A turntable's slewing ring stands on a tubular aluminium pedestal, 346 mm outside and 290 inside, above a 15 mm aluminium deck. I want a seat between pedestal and deck that spreads the load on the deck.

Sixteen M12 screws come up through deck, seat and pedestal on a 322 mm circle, the first 11.25° from the front. Cables rise through the middle, so keep the 290 bore free. The seat may be up to 10 mm high; the pedestal's length makes up the rest. A pinion's screw head sweeps past 41 mm above the seat's top, so going wider than the pedestal is fine, up to 420 mm.

The turntable tilts the joint with up to 1.4 kN m. Indoor sites, some water. Twenty a year.

This is a flat ring in compression, so I cut it by laser from 6 mm 6061 plate. Both faces stay as rolled. Aluminium matches deck and pedestal, which avoids a steel joint that would corrode in the wet.

The tilting moment adds only 4 x 1,400 / (16 x 0.322) = 1.1 kN to the worst screw, so clamping governs and the ring needs no great height. It is 380 mm across, 17 mm beyond the pedestal all round. At 6 mm thick only the first few millimetres of that step bear much load.

The bore is 290, flush with the pedestal's. Sixteen 13.5 mm clearance holes on the 322 circle leave 9 mm of metal to the bore and 22 mm to the outside.

The model, in CadQuery:

```python
"""Pedestal seat."""

import cadquery as cq

CLEAR = {3: 3.4, 4: 4.5, 5: 5.5, 6: 6.6, 8: 9, 10: 11, 12: 13.5, 16: 17.5, 30: 33}  # ISO 273 medium

RACE_D = 290
OUTER_PCD = 322
RING_SCREWS = 16
SEAT_D = 380
SEAT_T = 6


def bolted_ring(diameter, height):
    return (
        cq.Workplane("XY")
        .circle(diameter / 2)
        .circle(RACE_D / 2)
        .extrude(height)
        .faces(">Z")
        .workplane(origin=(0, 0, height))
        .polarArray(OUTER_PCD / 2, 180 / RING_SCREWS, 360, RING_SCREWS)
        .hole(CLEAR[12])
    )


def make_pedestal_seat():
    return bolted_ring(SEAT_D, SEAT_T)


result = make_pedestal_seat()
```
